A toy truck needs a dummy fuel tank on its right flank, 100,000 a year, which stays on in play and in falls from a table but can be pulled off by someone who knows how. Measure x outward from the truck's centre plane, y back from the deck's front and z up from the floor. The deck's 1.4 mm wall stands at x 32; ahead of y 30 it slants in to x 27 at y 21, and stays there up to the steps, which end at y 18.3. On it stand a locker out to x 34.4 from y 47 to 75 and a post out to x 43 from y 70 to 79, up to z 20. A lobe on the post's outer end, from y 72.6 to 78.1, rises to z 22.6. The wall has a 2.7 mm hole at y 87, z 22.3, and three windows 5.6 mm wide: at y 43.5 from z 13.1 to 15.2 and from 29.4 to 31.5, and at y 82.4 from z 27.8 to 29.9. The tank has room from y 18.3 to 96 and out to x 50, above a ledge at z 12.2 that rises to 13.8 behind y 72.

The tank only has to look right and hold on, so it is a half barrel in silver ABS with 1.2 mm walls, open toward the deck and moulded with a sideways pull. Its axis lies at z 22.3. The front barrel has a 9 mm radius and the rear one 7.4 mm, because the ledge below rises. With the strap beads, 0.8 mm proud, both just clear it.

Three hooks, 5 mm wide, run on from the barrel's own wall into the windows. Behind the deck's wall their barbs overlap the windows' edges by about 0.5 mm. The whole barrel is the spring, so pinching it at the hooks frees it, and no screw is needed. A 2.5 mm peg in the round hole locates the rear end. The back edge is cut to the flank, the locker and the post, with about 0.4 mm beside the post and 0.2 to 0.3 mm over it and round its lobe, as the cut narrows outward for draft.

CAD program (FreeCAD, mm):

```python
"""Right tank: built with x outward, as for the left side, then mirrored to negative x."""

import FreeCAD as App
import Part
from FreeCAD import Vector
from math import atan2, cos, degrees, dist, radians, sin, tan

WALL = 1.4
THIN = 1.2
DRAFT = 1
RIB_DRAFT = 0.6
LEAD = 0.3  # lead-in chamfers
PEG = 2.5


def swung(point, centre, angle):
    """A point turned anticlockwise about a centre."""
    u, v, a = point[0] - centre[0], point[1] - centre[1], radians(angle)
    return centre[0] + u * cos(a) - v * sin(a), centre[1] + u * sin(a) + v * cos(a)


def step(point, length, angle):
    """The point that lies a length away, at an angle."""
    return swung((point[0] + length, point[1]), point, angle)


def bearing(a, b):
    """The angle of the line from a to b."""
    return degrees(atan2(b[1] - a[1], b[0] - a[0]))


DECK_Z = 9.4
DECK_TOP_X = 32
HUMP_X = 27
DECK_PLAN = [(HUMP_X - 0.1, 17.5), (HUMP_X - 0.1, 21), (DECK_TOP_X, 30), (DECK_TOP_X, 105, 1)]
LOCKERS_X = 34.4
LOCKERS_Y = (47, 75)
POST_Y = (70, 79)
POST_Z = 20
POST_LOBE = [(72, POST_Z - 1), (78.4, POST_Z - 1), (77.4, 22.6, 1.4), (74.2, 22.6, 1.4)]
TANK, TANK_PEG_Y = (34.7, 22.3), 87
TANK_HOOKS, TANK_HOOK_W, TANK_BARB = [(43.5, 9, 1), (43.5, 9, -1), (82.4, 7.4, 1)], 5, 0.7  # y, radius, top or bottom
TANK_SKIN = [(18.6, 0), (18.8, 8.3), (19.5, 9), (69, 9), (69.6, 7.4), (94.6, 7.4), (95.5, 6.6), (95.7, 0)]
TANK_STRAPS = [(21, 26.6, 9), (61.4, 67.6, 9), (85.6, 92, 7.4)]


def point(axis, level, at):
    """A sketch point in space."""
    u, v = at
    return {"x": Vector(level, u, v), "y": Vector(u, level, v), "z": Vector(u, v, level)}[axis]


def rect(u0, u1, v0, v1, radius=0):
    return [(u0, v0, radius), (u1, v0, radius), (u1, v1, radius), (u0, v1, radius)]


def inset(corners, by):
    """An outline moved inward, with its radii."""
    hand = 1 if sum(a[0] * b[1] - b[0] * a[1] for a, b in zip(corners, corners[1:] + corners[:1])) > 0 else -1
    moved = []
    for before, here, after in zip(corners[-1:] + corners, corners, corners[1:] + corners[:1]):
        turn = (bearing(here, after) - bearing(before, here) + 180) % 360 - 180
        radius = here[2] - by * (1 if turn * hand > 0 else -1) if here[2:] and here[2] else 0
        moved.append((*step(here, hand * by / cos(radians(turn / 2)), bearing(before, here) + turn / 2 + 90), radius if radius > 0.15 else 0))
    return moved


def rounded(axis, level, corners):
    """The lines and arcs of an outline."""
    runs, edges = [], []
    for before, here, after in zip(corners[-1:] + corners, corners, corners[1:] + corners[:1]):
        radius, turn = here[2] if here[2:] else 0, (bearing(here, after) - bearing(before, here) + 180) % 360 - 180
        reach, crown = radius * abs(tan(radians(turn / 2))), radius / cos(radians(turn / 2)) - radius
        runs.append((step(here, reach, bearing(here, before)), step(here, crown, bearing(before, here) + turn / 2 + (90 if turn > 0 else -90)),
                     step(here, reach, bearing(here, after))))
    for (start, middle, end), following in zip(runs, runs[1:] + runs[:1]):
        if dist(start, end) > 1e-6:
            edges.append(Part.Arc(*[point(axis, level, p) for p in (start, middle, end)]).toShape())
        if dist(end, following[0]) > 1e-6:
            edges.append(Part.makeLine(point(axis, level, end), point(axis, level, following[0])))
    return edges


def prism(axis, start, end, corners, angle=0):
    """An outline extruded from start to end, narrowing on the way by a draft angle."""
    near = rounded(axis, start, corners)
    base = Part.Face(Part.Wire(near))
    if not angle:
        return base.extrude(point(axis, end, (0, 0)) - point(axis, start, (0, 0)))
    far = rounded(axis, end, inset(corners, abs(end - start) * tan(radians(angle))))
    faces = [base, Part.Face(Part.Wire(far))]
    for a, b in zip(near, far):
        a0, a1 = a.valueAt(a.FirstParameter), a.valueAt(a.LastParameter)
        b0, b1 = b.valueAt(b.FirstParameter), b.valueAt(b.LastParameter)
        if isinstance(a.Curve, Part.Circle):
            # a rounded corner narrows as a cone
            faces.append(Part.makeLine(a0, b0).revolve(a.Curve.Center, a.Curve.Axis, degrees(a.LastParameter - a.FirstParameter)))
        else:
            faces.append(Part.Face(Part.makePolygon([a0, a1, b1, b0, a0])))
    return Part.Solid(Part.Shell(faces))


def bar(start, end, at, d, angle=0, lead=0):
    """A round boss or peg running inward along x, narrowing by a draft angle, with a lead-in chamfer at its end."""
    tip = d / 2 - abs(end - start) * tan(radians(angle))
    profile = [(start, 0), (start, d / 2), *([(end + lead, tip)] if lead else []), (end, tip - lead), (end, 0), (start, 0)]
    face = Part.Face(Part.makePolygon([Vector(x, at[0], at[1] - r) for x, r in profile]))
    return face.revolve(point("x", 0, at), Vector(1, 0, 0), 360)


def tank_catch(r, up):
    """Where a hook's barb begins: at the inner face of the deck's wall."""
    return DECK_TOP_X - WALL - 0.05 - (TANK[1] + up * r - DECK_Z + 1) * tan(radians(DRAFT))


def tank_hook(y, r, up):
    """The tank's wall runs on as a hook; pinching the tank there frees it."""
    x = tank_catch(r, up)
    side = [(TANK[0] - 1, r - THIN + 0.1), (TANK[0] - 1, r - 0.05), (DECK_TOP_X + 0.3, r + 0.06), (x, r + 0.09), (x, r + TANK_BARB),
            (x - 0.6, r + TANK_BARB), (x - 2.1, r - 0.2), (x - 2.1, r - THIN + 0.2)]
    return prism("y", y - TANK_HOOK_W / 2, y + TANK_HOOK_W / 2, [(u, TANK[1] + up * v) for u, v in side])


def tank_body(t):
    """Half a revolve outside, run straight on toward the deck."""
    (front, _), (rear, _), (waist, big), (_, small) = TANK_SKIN[1], TANK_SKIN[-2], *TANK_SKIN[3:5]
    return half_barrel([(front + t, 0), (front + t + 0.3, big - t), (waist - t, big - t), (waist - t + 0.5, small - t), (rear - t - 0.3, small - t),
                        (rear - t, 0)] if t else TANK_SKIN)


def half_barrel(profile):
    outline = [(y, TANK[1] + r) for y, r in profile] + [(y, TANK[1] - r) for y, r in reversed(profile) if r]
    face = Part.Face(Part.makePolygon([Vector(TANK[0], y, TANK[1] + r) for y, r in profile + profile[:1]]))
    half = face.revolve(point("y", 0, TANK), Vector(0, 1, 0), 180)
    return half.fuse(prism("x", TANK[0], 26, outline, -DRAFT)).removeSplitter()


def tank_seat():
    """The deck's flank, against which the tank lies."""
    flank = [(0, 0), (HUMP_X, 0), *[(c[0] + 0.1, c[1]) for c in DECK_PLAN[1:3]], (DECK_TOP_X + 0.1, LOCKERS_Y[0] - 0.2),
             (LOCKERS_X + 0.1, LOCKERS_Y[0] - 0.1),
             (LOCKERS_X + 0.1, LOCKERS_Y[1] + 0.1), (DECK_TOP_X + 0.1, LOCKERS_Y[1] + 0.2), (DECK_TOP_X + 0.1, 120), (0, 120)]
    post = [rect(POST_Y[0], POST_Y[1], -10, POST_Z), POST_LOBE]
    return prism("z", -10, 60, flank).multiFuse([prism("x", 20, 60, inset(outline, -0.45), RIB_DRAFT) for outline in post]).removeSplitter()


def make_left_tank():
    straps = []
    for front, rear, r in TANK_STRAPS:
        beads = [(front + 0.2, r + 0.5), (front + 0.7, r + 0.8), (front + 1.3, r + 0.4), (rear - 1.3, r + 0.4), (rear - 0.7, r + 0.8),
                 (rear - 0.2, r + 0.5)]
        straps.append(half_barrel([(front, 0), *beads, (rear, 0)]))
    tank = tank_body(0).multiFuse(straps).removeSplitter()
    tank = tank.cut(tank_body(THIN)).cut(tank_seat()).removeSplitter()
    peg = (TANK_PEG_Y, TANK[1])
    tank = tank.multiFuse([bar(TANK[0] + TANK_SKIN[4][1] - 0.8, DECK_TOP_X - 0.2, peg, 3.8, DRAFT),
                           bar(DECK_TOP_X - 0.2, DECK_TOP_X - 2.3, peg, PEG, lead=LEAD)])
    return tank.multiFuse([tank_hook(*hook) for hook in TANK_HOOKS]).removeSplitter()


part = make_left_tank()

result = part.mirror(Vector(0, 0, 0), Vector(1, 0, 0))
Part.show(result)
```
